Outer skin and main bending member of a robot welding gun's neck, round a live, water-cooled core.

Lengths run along the neck from this part's rear end.
- Rear: held in an aluminium body, 18.95 mm bore, for the first 41 mm.
- Core: 17.4 mm over its PTFE sleeve. It is straight for 65.6 mm, bends 22° on a 76.2 mm radius, then runs straight; this part ends 55 mm after the bend. Core and skin are nested straight and bent together.
- Front: an insulator slips over the last 9 mm. Its O-ring has an 18.3 mm free opening and seals on a 19 mm diameter, 3 to 5.4 mm from the end, and must not be cut.
- Load: 50 N·m where the neck leaves the body.
- Spatter and radiant heat. 1,000 a year.

Spatter, heat and bending point to cold-drawn 304 stainless tube with 500 MPa yield. I start from 3/4 inch stock (19.05 mm) and centreless grind it to 19 mm, for the press fit at the rear and the seal in front.

The 17.65 mm bore slides over the sleeve with 0.125 mm a side. The remaining wall of 0.675 mm is enough: 50 N·m on a section modulus of 172 mm³ gives 291 MPa.

A square front edge would stand 0.35 mm a side in the O-ring's way and shave it. So the end is ground to a 15° cone, 1.4 mm long, which starts at 18.25 mm, inside the ring's opening. Both its edges are rounded, 0.1 mm at the tip and 1 mm at the crest. The full diameter is back well before the sealing zone.

Cone and diameter are ground while the tube is straight. Bending comes last, with the core inside as support.

The part in OpenSCAD (millimetres):

```openscad
/*
Armour tube. The insulator's O-ring rides up the ramp and seals on the full diameter behind it.
*/

$fn = 96;
BEND_FN = 360; // facets per turn along the bend
eps = 0.01;

CUP_Z = 3;
NECK_D = 19;
BEND = 22;
BEND_R = 76.2;
REACH = 217.2;
OFFSET = 56.5;
FRONT_RUN = (OFFSET - BEND_R * (1 - cos(BEND))) / sin(BEND);
REAR_RUN = REACH - BEND_R * sin(BEND) - FRONT_RUN * cos(BEND);
ARMOUR_BORE = 17.65;
// the armour's lead-in for the insulator's O-ring, to ISO 3601-2
RAMP_ANGLE = 15;
RAMP_L = 1.4;
RAMP_TIP_R = 0.1;
RAMP_CREST_R = 1;
ARMOUR_FRONT = 81; // from the neck's front end back to the armour's

// Cross-section of the tube.
module neck_section() {
    difference() {
        circle(d = NECK_D, $fn = 96);
        circle(d = ARMOUR_BORE, $fn = 96);
    }
}

// Half section of the armour's front run, whose front end is the origin: a cone with both edges rounded.
module armour_ramp(length) {
    tip = NECK_D / 2 - RAMP_L * tan(RAMP_ANGLE);
    difference() {
        hull() {
            square([ARMOUR_BORE / 2, length]);
            translate([tip - RAMP_TIP_R * tan((90 - RAMP_ANGLE) / 2), RAMP_TIP_R])
                circle(r = RAMP_TIP_R);
            translate([NECK_D / 2 - RAMP_CREST_R, RAMP_L + RAMP_CREST_R * tan(RAMP_ANGLE / 2)])
                circle(r = RAMP_CREST_R);
            translate([0, 2 * RAMP_L])
                square([NECK_D / 2, length - 2 * RAMP_L]);
        }
        translate([-eps, -eps])
            square([ARMOUR_BORE / 2 + eps, length + 2 * eps]);
    }
}

// The origin is 3 mm in front of this part's rear end, and the neck runs toward -Z.
union() {
    // rear run
    translate([0, 0, -REAR_RUN - eps])
        linear_extrude(height = REAR_RUN + CUP_Z + eps)
            neck_section();

    // bend
    translate([BEND_R, 0, -REAR_RUN])
        rotate([90, 180, 0])
            rotate_extrude(angle = BEND, $fn = BEND_FN)
                translate([BEND_R, 0])
                    neck_section();

    // front run
    translate([OFFSET, 0, -REACH])
        rotate([0, -BEND, 0])
            translate([0, 0, ARMOUR_FRONT])
                rotate_extrude()
                    armour_ramp(FRONT_RUN - ARMOUR_FRONT + eps);
}
```
